- Turns a robot's foam monitor from side to side.
- Datum: the gearmotor's mounting face; its shaft points down and ends 61 mm below.
- Shaft: 24 mm, with a key 8 mm wide from 19 to 59 mm below the datum. It stands 5 kN radially.
- Driven gear: module 3, 64 teeth, 20 degrees, its 25 mm rim from 36 to 61 mm below the datum, its axis 123 mm from the shaft.
- A guard plate's underside is 5 mm below the datum.
- Torque: 80 N m, 120 at the peak, both ways, at 6 rpm.
- It must stay put on the shaft and come off for service.
- Greased, but spray gets in.
- 30 a year.

The centre distance leaves 18 teeth, one above the count where a hob starts to undercut. At 120 N m the tooth force is 120 / 0.027 = 4.4 kN, or 4.7 kN along the pressure line, inside the shaft's 5 kN. On 25 mm of face the root sees about 190 MPa, which C45 carries without hardening. The flanks don't allow that: 4.7 kN on 25 mm of face, at a combined radius of 7.2 mm, presses them with about 970 MPa, and 80 N m still with 790, while soft C45 lasts only to about 550. Unhardened, the teeth will pit early. Before it is made, the drawing must call for teeth induction-hardened to 50 to 55 HRC, and baking after the zinc plating; the 64-tooth gear takes the same pressure and needs the same.

The blank is turned and hobbed, the keyway broached. Above the teeth I add a hub 18 mm long, so the piece covers the whole key and still ends 13 mm under the guard. The hub is 44 mm across, less than the teeth's 46.5 mm root, so the hob runs out over it freely.

An M6 thread in the middle of the hub, right over the key, takes the set screw that stops it sliding down the shaft. Between keyway and tooth root more than 7 mm of steel remain. Zinc plating deals with the spray, and the teeth are cut 0.2 mm thin to give backlash.

CAD program (FreeCAD, mm):

```python
"""Pan pinion. Origin on the shaft's axis at the teeth's lower end, 61 mm below the motor's mounting face; z points up to the motor."""

import FreeCAD as App
import Part
from FreeCAD import Vector
from math import acos, cos, pi, radians, sin, tan

PAN_MODULE = 3
PINION_TEETH = 18
GEAR_W = 25
PAN_BACKLASH = 0.2
PINION_HUB_D = 44
PINION_BORE = 24.02
PINION_SCREW_AT = 9
PAN_SHAFT_D = 24
KEYWAY = (8.08, 3.3)


def gear_face(module, teeth, backlash):
    """Involute teeth of 20 degrees, the first on +x."""
    pitch, flank = module * teeth / 2, radians(20)
    base, tip, root = pitch * cos(flank), pitch + module, pitch - 1.25 * module
    involute = lambda r: tan(acos(min(1, base / r))) - acos(min(1, base / r))
    half = lambda r: (pi * module / 2 - backlash) / (2 * pitch) + involute(pitch) - involute(r)
    spot = lambda r, a: Vector(r * cos(a), r * sin(a), 0)
    radii, edges = (max(base, root), pitch, tip), []
    for k in range(teeth):
        mid, step = 2 * pi * k / teeth, 2 * pi / teeth
        rising = [spot(r, mid - half(r)) for r in radii]
        falling = [spot(r, mid + half(r)) for r in reversed(radii)]
        foot = half(radii[0])
        if base > root:
            edges.append(Part.LineSegment(spot(root, mid - foot), rising[0]).toShape())
        edges.append(Part.Arc(*rising).toShape())
        edges.append(Part.LineSegment(rising[-1], falling[0]).toShape())
        edges.append(Part.Arc(*falling).toShape())
        if base > root:
            edges.append(Part.LineSegment(falling[-1], spot(root, mid + foot)).toShape())
        edges.append(Part.LineSegment(spot(root, mid + foot), spot(root, mid + step - foot)).toShape())
    return Part.Face(Part.Wire(edges))


pinion = gear_face(PAN_MODULE, PINION_TEETH, PAN_BACKLASH).extrude(Vector(0, 0, GEAR_W))
hub = Part.makeCylinder(PINION_HUB_D / 2, 18, Vector(0, 0, GEAR_W))
pinion = pinion.fuse(hub).removeSplitter()

bore = Part.makeCylinder(PINION_BORE / 2, 50)
keyway = Part.makeBox(PAN_SHAFT_D / 2 + KEYWAY[1], KEYWAY[0], 50, Vector(0, -KEYWAY[0] / 2, 0))
screw = Part.makeCylinder(6 / 2, PINION_HUB_D, Vector(0, 0, GEAR_W + PINION_SCREW_AT), Vector(1, 0, 0))
pinion = pinion.cut(bore).cut(keyway).cut(screw)

result = pinion.removeSplitter()
Part.show(result)
```
